At each end of a servo motor's stator, the coil ends form a ring that must be kept electrically apart from the earthed bracket round it. Design the insulation between them; a motor needs one at each end, so 40,000 a year.

Measured from the core's end face and the motor's axis, the outermost coil ends reach from 5.2 to 17 mm beyond the core, with an outer radius of 62.1 mm. Four coils lie in this layer, with free stretches between them; at the motor's rear end, three of these four stretches carry a sleeved link wire. The coils' sides run on into the core's slots, whose liners stand 3 mm out of the core, and pass the bosses there at over 2 mm. Bosses of the bracket come in to radius 63.4 mm. Lacing tape 0.8 mm thick is later tied round coils and insulation together, and all is varnished. The winding is class F, on a 200 V three-phase supply. The part goes on after the coils are in place.

Between coil and boss there is 1.3 mm, and the lacing takes 0.8 mm of it. Only a film fits: I choose 0.25 mm class F polyester laminate, die cut as a strip and rolled hot to an inner radius of 62.1 mm.

The strip is 15.8 mm high, against 11.8 mm of coil. It therefore runs from 3.2 to 19 mm beyond the core. At the outer edge it stands 2 mm proud, and a spark would have to climb over the edge to reach a boss. At the edge near the core it is 2 mm proud of the coils' crosswise parts only, as their sides run on into the slots. There the slot liners take over, after a slit of 0.2 mm; a spark through it would still have over 2 mm of air to cross to a boss.

It is an open band of 359 degrees, so it can be sprung round the finished coils. The ends leave a gap of about 1 mm, which goes in a free stretch between two coils; at the rear end it must be the one without a link, so that no wire of this layer lies behind it. Lacing and varnish hold the band, so it has no holes or tabs.

CAD program (build123d, mm):

```python
"""Crown band, about the motor's axis; z = 0 is its edge near the core, 3.2 mm beyond the core's end face."""

from build123d import *

FILM = 0.25
COIL_BRIDGE = 5.2
COIL_END = 17
TIER_FROM, TIER = 46.6, 5  # the coil ends of each phase lie in a tier of their own
BAND_OVER = 2  # the band stands this far beyond the coils' crosswise parts at both edges
BAND_H = COIL_END - COIL_BRIDGE + 2 * BAND_OVER
SEPARATOR_ARC = 359


def outline(corners, plane=Plane.XY):
    """A sketch through corners (x, y) or (x, y, radius)."""
    with BuildSketch(plane) as sketch:
        Polygon(*[c[:2] for c in corners], align=None)
        for x, y, radius in (c for c in corners if len(c) > 2):
            fillet(sketch.vertices().sort_by_distance((x, y, 0))[0], radius)
    return sketch.sketch


def half_section(corners):
    """A sketch through corners (r, z), to be revolved about z."""
    return outline(corners, Plane.XZ)


def tier(phase):
    inner = TIER_FROM + phase * (TIER + FILM)
    return inner, inner + TIER


phase = 2

inner = tier(phase)[1]
with BuildPart() as band:
    revolve(half_section([(inner, 0), (inner + FILM, 0), (inner + FILM, BAND_H), (inner, BAND_H)]), Axis.Z, SEPARATOR_ARC)

result = band.part
```
